Two facing shells form the notched disc of a locking ladder hinge, and this is one of them, needed 300,000 times a year. From the axle, on a 14 mm bush, the upright runs towards −x: its 55 × 21 mm bore is centred on y = 37, opens at x = −62 and ends at a rung at −125.8, with 5 mm rivets at x = −72 and −114, y = 17 and 57. A pawl, 9 mm thick at its tip and widening by 4° a side, locks at 34, −38 and −112° with its tip 39 mm from the axle, withdraws to 53 mm, and loads one flank with 5 kN; a lever's fork leaves the disc 11.2 mm of thickness. Pins with 4 mm tails stand at 16 mm radius, at −20 and 160°, and an 8 mm coil spring, 13 mm long, lies tangentially inside at 21 mm radius near −150°, pushing a moving ear.

A disc of 49 mm radius clears the withdrawn pawl by 4 mm and gives it at least 9 mm of flank. In 3 mm S355 that is 27 mm², so 5 kN presses with about 185 MPa. The notch root has a 5 mm radius under the more heavily loaded flank and 3 mm under the other. It remains the weak spot, and yields locally.

The shell is blanked, pressed, trimmed and pierced, then zinc plated. Notches and holes are cut at one stroke, so that both shells meet the pawl together. Each notch has a lead-in 1 mm deep, from which the arriving pawl is caught by the far flank.

The disc's face lies 5 mm from the mid-plane, 0.6 mm inside the fork. Beyond it a sloped shoulder rises to the shank, which fills the upright's bore with 0.2 mm a side and tapers at its tip. A window 25 mm long and 7.6 mm wide holds the spring and lets the ear move.

CAD program (CadQuery, mm):

```python
"""Inner shell right. Rim to rim with the left one, it forms a hollow disc. Its notches are cut at one stroke with its holes, so that both shells bear."""

from math import cos, radians, sin, tan
import cadquery as cq

PITCH = 280
RUNGS = 3
RUNG_X = [(k + 0.5) * PITCH for k in range(RUNGS)]
STILE_D = 58
STILE_T = 24
OFFSET = 37
STILE_START = 62
WALL = 1.5  # of all tubes
FIT, PLAY, GAP = 0.1, 0.2, 0.4  # of loaded pivots and rivets; of other fits; where cut or pressed faces pass each other
TRIM = 0.1  # a trimmed edge that bears on another piece stands back by what the die leaves on it
RUNG = 28
RIVET_D = 5
RIVETS = [(x, OFFSET + y) for x in (72, 114) for y in (-20, 20)]
APEX, PLATFORM = 34, 72  # between the legs of the stepladder; between leg and floor as a platform
FOLDS = (0, PLATFORM, 180 - APEX)  # where it locks
DISC_SHEET = 3
STRIP = 2
FACE = STILE_T / 2 - WALL - PLAY
FRONT, BACK = (OFFSET + k * (STILE_D / 2 - WALL - PLAY) for k in (-1, 1))
SHANK = RUNG_X[0] - (RUNG + GAP) / 2 - TRIM
DISC_EDGE_R = 5.4
SKIRT = 10
TIP_X, TIP_R, TIP_ANGLE = 119, 10, 10  # from here a shank narrows all round, to find the tube's mouth
TIP_END, TIP_DROP = SHANK + SKIRT, (SHANK + SKIRT - TIP_X) * tan(radians(TIP_ANGLE))
TIP = [(TIP_X, FRONT, TIP_R), (TIP_END, FRONT + TIP_DROP, 6), (TIP_END, BACK - TIP_DROP, 6), (TIP_X, BACK, TIP_R)]
NOSE_X = 3
NOSE_Y = 55.5
DISC_R, DISC_FACE, NECK_R, SHOULDER, SHOULDER_R, INNER_BACK = 49, 5, 12, (54, 62), 8, (-42, BACK, 25)
BUSH_D = 14
PIN_TAIL = 4
PAWL_ANGLE = 34
PAWL_FRONT = 39
WEDGE_T = 9
WEDGE_ANGLE = 4
NOTCHES = [PAWL_ANGLE - fold for fold in FOLDS]
NOTCH_FLOOR, NOTCH_R, LEAD_IN = 34, (5, 3), (1, 5)  # NOTCH_R: larger under the flank that carries the platform; LEAD_IN: deep and long, where the pawl arrives
RATCHET_R = 22
STOP_R = 16
STOP_ANGLES = (-20, 160)
EAR_ANGLE = -150
EAR_W = 6
SPRING_R, SPRING_L, SPRING_WINDOW, SPRING_WINDOW_W = RATCHET_R - STRIP / 2, 13, 25, 7.6


def polar(radius, angle):
    return radius * cos(radians(angle)), radius * sin(radians(angle))


def rounded(face, x, y, radius):
    """The face with its corner nearest to (x, y) rounded."""
    corner = min(face.Vertices(), key=lambda v: (v.Center() - cq.Vector(x, y)).Length)
    return face.fillet2D(radius, [corner])


def outline(corners):
    """A face from corners (x, y, radius)."""
    points = [cq.Vector(x, y) for x, y, _ in corners]
    face = cq.Face.makeFromWires(cq.Wire.makePolygon(points, close=True))
    for x, y, radius in corners:
        if radius:
            face = rounded(face, x, y, radius)
    return face


def grown(face, amount, kind):
    """A sketch of the face, with its edge moved outwards."""
    wire = face.outerWire()
    return cq.Sketch().face(wire.offset2D(amount, kind)[0] if amount else wire)


def tip_slope(inset):
    """What the tip of a shank loses in height."""
    profile = outline([(STILE_START, FACE, 0), (TIP_X, FACE, TIP_R), (TIP_END, FACE - TIP_DROP, 0),
                       (TIP_END, STILE_T, 0), (STILE_START, STILE_T, 0)])
    return cq.Workplane("XZ").placeSketch(grown(profile, inset, "intersection")).extrude(SHANK, both=True)


def inner_form(inset):
    """The untrimmed form of an inner shell: a low disc, and a shoulder that rises to the shank."""
    shank = outline([(NOSE_X, FRONT, 0), (NOSE_X, NOSE_Y, 6), INNER_BACK, *[(-x, y, r) for x, y, r in TIP[::-1]]])
    disc = cq.Face.makeFromWires(cq.Wire.makeCircle(DISC_R, cq.Vector(0, 0, 0), cq.Vector(0, 0, 1)))
    plan = shank.fuse(disc).clean().Faces()[0]
    plan = rounded(plan, -DISC_R, FRONT, NECK_R)
    plan = rounded(plan, NOSE_X, DISC_R, 1.5)

    # starts at the inset, so that the grown profile ends on the axis
    above = outline([(inset, DISC_FACE, 0), (SHOULDER[0], DISC_FACE, SHOULDER_R), (SHOULDER[1], FACE, SHOULDER_R),
                     (2 * SHANK, FACE, 0), (2 * SHANK, STILE_T, 0), (inset, STILE_T, 0)])
    shoulder = (
        cq.Workplane("XZ")
        .placeSketch(grown(above, inset, "intersection"))
        .revolve(360, (0, 0, 0), (0, 1, 0))
    )

    return (
        cq.Workplane("XY", origin=(0, 0, -SKIRT))
        .placeSketch(grown(plan, -inset, "arc"))
        .extrude(SKIRT + FACE - inset)
        .cut(shoulder)
        .cut(tip_slope(inset).rotate((0, 0, 0), (0, 0, 1), 180))
        # the edge that runs all round the top of the upright walls
        .faces().filter(lambda f: abs(f.normalAt().z) < 1e-6)
        .edges().filter(lambda e: e.BoundingBox().zmin > 0)
        .fillet(DISC_EDGE_R - inset)
    )


def wedge(x, radius):
    """A corner on the flank of the pawl's wedge, and so of a notch."""
    return x, WEDGE_T / 2 + (x - PAWL_FRONT) * tan(radians(WEDGE_ANGLE)), radius


def notch():
    """Tapered like the pawl, with a round root, and a lead-in from which the arriving pawl is caught by the far flank."""
    x, y, _ = wedge(DISC_R - LEAD_IN[0], 0)
    floor, outside = wedge(NOTCH_FLOOR, NOTCH_R[1]), DISC_R + DISC_SHEET
    face = outline([(outside, -y - LEAD_IN[1], 0), (x, -y - LEAD_IN[1], 0), (x, -y, 0), (floor[0], -floor[1], NOTCH_R[0]), floor, wedge(outside, 0)])
    return cq.Workplane("XY").placeSketch(cq.Sketch().face(face.outerWire())).extrude(STILE_T)


def inner_piercings():
    holes = (
        cq.Workplane("XY")
        .circle((BUSH_D + FIT) / 2)
        .pushPoints([polar(STOP_R, a) for a in STOP_ANGLES])
        .circle((PIN_TAIL + FIT) / 2)
        .pushPoints([(-x, y) for x, y in RIVETS])
        .circle((RIVET_D + FIT) / 2)
        .extrude(STILE_T)
    )
    window = (
        cq.Workplane("XY")
        .center(SPRING_R, EAR_W / 2 + SPRING_L - SPRING_WINDOW / 2)
        .rect(SPRING_WINDOW_W, SPRING_WINDOW)
        .extrude(STILE_T)
        .edges("|Z")
        .fillet(1)
        .rotate((0, 0, 0), (0, 0, 1), EAR_ANGLE)
    )
    return holes, window


trimmed = cq.Workplane("XY", origin=(0, 0, TRIM)).rect(2 * SHANK, 2 * SHANK).extrude(STILE_T)
shell = inner_form(0).cut(inner_form(DISC_SHEET)).intersect(trimmed)
for piercing in inner_piercings():
    shell = shell.cut(piercing)
for a in NOTCHES:
    shell = shell.cut(notch().rotate((0, 0, 0), (0, 0, 1), a))

result = shell
```
